This is the ground plate of a desktop sorting kit. It keeps a small robot arm and a camera mast in register and gives loose bins a level place to stand. Positions are from the plate's centre, with y toward the rear.

- Arm adapter on top: M4 × 14 countersunk screws from below at (±62, −187) and (±62, −109). They must reach 9 mm into the adapter.
- Mast brackets on top: M5 sleeve nuts from below at (±28, 188) and (0, 160). Sleeve Ø6.4 × 4.5 mm, flange 14 mm across and 2 mm thick.
- Seven rubber feet, Ø20 × 3 mm, the outer ones at (±225, ±175).
- Bins and cable clips reach up to 230 mm to each side.
- The arm can tip its adapter with 2.9 N m.
- Nothing may scratch the desk. Desk space 600 × 500 mm.
- 2,000 a year.

The outer feet reach to x = 235 and y = 185, so the plate is 500 × 400 mm with 10 mm corner radii. That is a large flat piece with few features, which suits laser-cut acrylic.

It is 5 mm thick. The 4.5 mm sleeves then end below the top face, and the brackets clamp on the plate and not on the nuts. The M4 × 14 screws keep 9 mm above the plate for the adapter.

Those screws pass 4.5 mm holes, countersunk from below to 9 mm so that the heads lie flush. At 2.9 N m, each screw of a pair 78 mm from the other takes 2.9 / (2 × 0.078) = 19 N.

The mast holes are 7 mm, which leaves 0.3 mm of play all round the sleeves for setting the mast. Their edges stay 8.5 mm from the plate's rear edge. The front edge has a notch 62 mm wide and 6 mm deep.

The model, in FreeCAD:

```python
"""Board."""

import math
import FreeCAD as App
import Part
from FreeCAD import Vector

SUNK_HEAD = 2.24  # of an ISO 10642 screw's thread
BOARD_WIDE, BOARD_DEEP, BOARD, BOARD_R = 500, 400, 5, 10
BOARD_NOTCH = (62, 6)
ARM_Y = -149
ADAPTER_HOLES = [(x, y) for x in (-62, 62) for y in (-38, 40)]  # M4
PROFILE = 20
MAST_Y = 188
BRACKET_HOLE = 18
MAST_HOLE = 7
FOOT_BRACKETS = (0, 180, 270)


def rounded_plate(wide, deep, high, r, y=0):
    """A plate centred on (0, y), with its upright edges rounded."""
    plate = Part.makeBox(wide, deep, high, Vector(-wide / 2, y - deep / 2, 0))
    upright = [e for e in plate.Edges if e.BoundBox.ZLength > high / 2]
    return plate.makeFillet(r, upright)


def peg(x, y, d, z0, z1):
    """A round core pin: d across, from z0 up to z1."""
    return Part.makeCylinder(d / 2, z1 - z0, Vector(x, y, z0))


def countersink(x, y, d, z):
    """The seat of an ISO 10642 screw whose head is flush at z and whose shank points up."""
    return Part.makeCone(SUNK_HEAD * d / 2, d / 2, (SUNK_HEAD - 1) * d / 2, Vector(x, y, z))


ADAPTER_SCREWS = [(x, ARM_Y + y) for x, y in ADAPTER_HOLES]
MAST_SCREWS = [
    (
        (PROFILE / 2 + BRACKET_HOLE) * math.cos(math.radians(angle)),
        MAST_Y + (PROFILE / 2 + BRACKET_HOLE) * math.sin(math.radians(angle)),
    )
    for angle in FOOT_BRACKETS
]

board = rounded_plate(BOARD_WIDE, BOARD_DEEP, BOARD, BOARD_R)
board = board.cut(rounded_plate(BOARD_NOTCH[0], 2 * BOARD_NOTCH[1], BOARD, 3, -BOARD_DEEP / 2))
for x, y in ADAPTER_SCREWS:
    board = board.cut(peg(x, y, 4.5, 0, BOARD))
    board = board.cut(countersink(x, y, 4, 0))
for x, y in MAST_SCREWS:
    board = board.cut(peg(x, y, MAST_HOLE, 0, BOARD))

result = board.removeSplitter()
Part.show(result)
```
